Please design the front skin of a benchtop robot's base. It closes the front below the deck and leaves an opening for a recessed panel with the mains switch and a cable socket.

Measure from the base's centre line, the bench, and the front of the deck's lip. The deck's underside is at 163 mm. Its front lip is 1.5 mm thick and hangs down to 144.5 mm; its side lips are 527 mm apart inside. The tray's underside is at 30 mm. The side panels have front flanges 3 mm behind the datum, with 5.4 mm holes at ±250 mm, 75 and 140 mm up.

The switch panel's face is 12 mm behind the datum. It is 380 mm wide and reaches from 30 to 100 mm. The switch's frame extends 144 mm to the left and up to 78 mm; the plug reaches 130 mm to the right.

It is a visible face in an assembly shop, and no screw heads may show on it. We build 300 a year.

A visible, lightly loaded skin at 300 a year suits 1.5 mm steel sheet, laser-cut, folded and powder-coated, with no press tool.

The sheet stands directly behind the deck's lip, which hides its upper edge. It is 526.2 mm wide, so each end has 0.4 mm before paint. A 20 mm flange along the top turns back under the deck and stiffens the long edge.

The opening is 348 mm wide and reaches up to 88 mm, 10 mm above the switch's frame. The switch panel is wider and taller than that, so its edges stay hidden. At each side of the opening a flange turns back 10.5 mm and ends at the switch panel's face, which closes the gap that one would otherwise see into.

The front has no holes at all. Studs welded to its back can reach the side panels' holes, and the paint goes on after that welding.

CAD program (OpenSCAD, mm):

```openscad
// Front panel.

$fn = 96;

SHEET = 1.5;
BEND = 2 * SHEET;  // outer radius of a fold
EDGE_BREAK = 0.25;  // the cut edges of sheet that is too large for the tumbler are brushed
BASE_W = 530;
FOOT_H = 30;
SKIN_X = BASE_W / 2 - SHEET;  // outer faces of the side panels, inside the deck's lip
PANEL_PLAY = 0.4;  // between the deck's lip and each end of the front and rear panel
TRAY_T = 3;
TRAY_Z = FOOT_H + TRAY_T;
BAR_H = 60;
BAR_Z = TRAY_Z + BAR_H;
CROSS_H = 20;
CROSS_Z = BAR_Z + CROSS_H;
POST_H = 40;
DECK_BAR_H = 10;
DECK_Z = CROSS_Z + POST_H + DECK_BAR_H + SHEET;
PANEL_TOP = DECK_Z - SHEET;
PANEL_LAP = 20;
NOTCH_X = 174;  // the opening's half width
NOTCH_Z = 88;   // the opening's top
NOTCH_Y = 12;   // how far back the switch panel's face lies

eps = 0.01;
edge = EDGE_BREAK;

// A fold about the z axis, from +y to -x, and its leg; length is measured from the outer corner.
module flange(width, length, t = SHEET) {
    leg = length - 2 * t;

    rotate_extrude(angle = 90)
        translate([1.5 * t, 0])
            hull() {
                square([t, width - 2 * edge], center = true);
                square([t - 2 * edge, width], center = true);
            }

    hull() {
        translate([-leg, t + edge, -width / 2])
            cube([leg, t - 2 * edge, width]);
        translate([edge - leg, t, edge - width / 2])
            cube([leg - edge, t, width - 2 * edge]);
    }
}

// The flat front with brushed edges
module front() {
    width = 2 * (SKIN_X - PANEL_PLAY);
    height = PANEL_TOP - BEND - FOOT_H;

    translate([0, 1.5 * SHEET, FOOT_H + height / 2])
        hull() {
            cube([width, SHEET - 2 * edge, height], center = true);
            cube([width - 2 * edge, SHEET, height - 2 * edge], center = true);
        }
}

// The opening, flared along its top edge only
module notch() {
    rotate([90, 0, 90])
        linear_extrude(2 * (NOTCH_X + BEND), center = true)
            polygon([
                [SHEET - eps, FOOT_H - 1],
                [BEND + eps, FOOT_H - 1],
                [BEND + eps, NOTCH_Z + edge + eps],
                [BEND - edge, NOTCH_Z],
                [SHEET + edge, NOTCH_Z],
                [SHEET - eps, NOTCH_Z + edge + eps]
            ]);
}

module panel() {
    lap_w = 2 * (SKIN_X - 2);
    side_h = NOTCH_Z - SHEET - FOOT_H;

    difference() {
        front();
        notch();
    }

    // the front stays square where the top flange begins
    translate([-lap_w / 2, SHEET, PANEL_TOP - BEND - 1])
        cube([lap_w, SHEET, 1]);

    translate([0, SHEET + BEND, PANEL_TOP - BEND])
        rotate([90, 0, -90])
            flange(lap_w, PANEL_LAP);

    for (side = [0, 1])
        mirror([side, 0, 0])
            translate([-NOTCH_X - BEND, SHEET + BEND, FOOT_H + side_h / 2])
                rotate([0, 0, -90])
                    flange(side_h, NOTCH_Y - SHEET);
}

panel();
```
